A lathe chuck's drive screw pushes endwise with 130 kN while it is turned by hand. This part takes that push and passes it into the chuck body, and it sets the screw's end play to 0.1 mm at assembly.

Datum: the end face of the drive screw, 16 mm across. The body has a bore on the same axis, from 1 mm before that face to 29 mm behind it, threaded M24 × 1.5 but for its innermost 4 mm, then an open 26 mm mouth to the rim. The part must be turned from there and stay inside the bore's length. Once set, it is locked by an 8 mm dowel that comes in from the side, 14 mm behind the datum, and reaches 4 mm into it.

The rubbing face needs grease from outside, through a drive-in funnel nipple with a 6 mm shank and an 8 mm head, 1.8 mm high. 1,500 a year.

The face sees 130 kN on a 16 mm circle less the grease hole: 130,000 / 194 mm² = 670 MPa, while rubbing. That asks for hardened steel, so the stud is turned from 42CrMo4, threaded and hardened.

It is 29 mm long. A plain 22 mm nose leads into the bore, and 26 mm of M24 × 1.5 takes the load. With half the cylinder as metal and the chamfers taken off, that is about 145 MPa shear. The nose stands 1 mm off the body's floor, so turning the stud moves the face and sets the play.

Tool and nipple share the outer end. A 12 mm hexagon socket, 8 mm deep, has 3 mm of chip room below it. The nipple is driven into that floor, and its 1.8 mm head stays below the key. A 3 mm hole carries grease on to the face. The 8.1 mm dowel hole is 4.2 mm deep and is drilled through the body with a carbide drill after setting.

CAD program (CadQuery, mm):

```python
"""Thrust stud."""

import math

import cadquery as cq

FLOAT = 0.2  # depth of the dowel hole past the dowel's end
NIPPLE_D = 6
NIPPLE_DEPTH = 8
NIPPLE_SINK = 2
TIP_Y = 68
CHIP_ROOM = 3
PILOT_OVER = 0.5
SOCKET_R = 0.6
PLUG_M = 24
PLUG_NOSE_D = 22
PLAIN_L = 3
PLUG_Y = 97
PLUG_HEX = 12
PLUG_HEX_DEPTH = 8
PLUG_GREASE_D = 3
DOWEL_Y = 82
DOWEL_HOLE_D = 8.1
DOWEL_IN = 4
PLUG_L = PLUG_Y - TIP_Y
PLUG_FLOOR = PLUG_L - PLUG_HEX_DEPTH - CHIP_ROOM

# Half section, closed to the axis
THRUST_STUD = [
    (0, 0),
    (PLUG_NOSE_D / 2 - 0.5, 0),
    (PLUG_NOSE_D / 2, 0.5),
    (PLUG_NOSE_D / 2, PLAIN_L),
    (PLUG_M / 2, PLAIN_L + 1),
    (PLUG_M / 2, PLUG_L - 1),
    (PLUG_M / 2 - 1, PLUG_L),
    (0, PLUG_L),
]

stud = cq.Workplane("XZ").polyline(THRUST_STUD).close().revolve(360, (0, 0, 0), (0, 1, 0))

# A broached socket in the top end, over a pilot hole with chip room
socket = (
    cq.Workplane("XY", origin=(0, 0, PLUG_L - PLUG_HEX_DEPTH))
    .polygon(6, PLUG_HEX / math.cos(math.pi / 6))
    .extrude(PLUG_HEX_DEPTH)
    .edges("|Z")
    .fillet(SOCKET_R)
    .rotate((0, 0, 0), (0, 0, 1), 30)
)
pilot = cq.Workplane("XY", origin=(0, 0, PLUG_FLOOR)).circle((PLUG_HEX + PILOT_OVER) / 2).extrude(PLUG_L - PLUG_FLOOR)

nipple = cq.Workplane("XY", origin=(0, 0, PLUG_FLOOR)).circle(NIPPLE_D / 2).extrude(NIPPLE_SINK - NIPPLE_DEPTH)
grease = cq.Workplane("XY").circle(PLUG_GREASE_D / 2).extrude(PLUG_L)  # greases the thrust face

dowel_start = PLUG_M / 2 - DOWEL_IN - FLOAT
dowel = (
    cq.Workplane("XZ", origin=(0, dowel_start, DOWEL_Y - TIP_Y))
    .circle(DOWEL_HOLE_D / 2)
    .extrude(dowel_start - PLUG_M)
)

result = stud.cut(socket).cut(pilot).cut(nipple).cut(grease).cut(dowel)
```
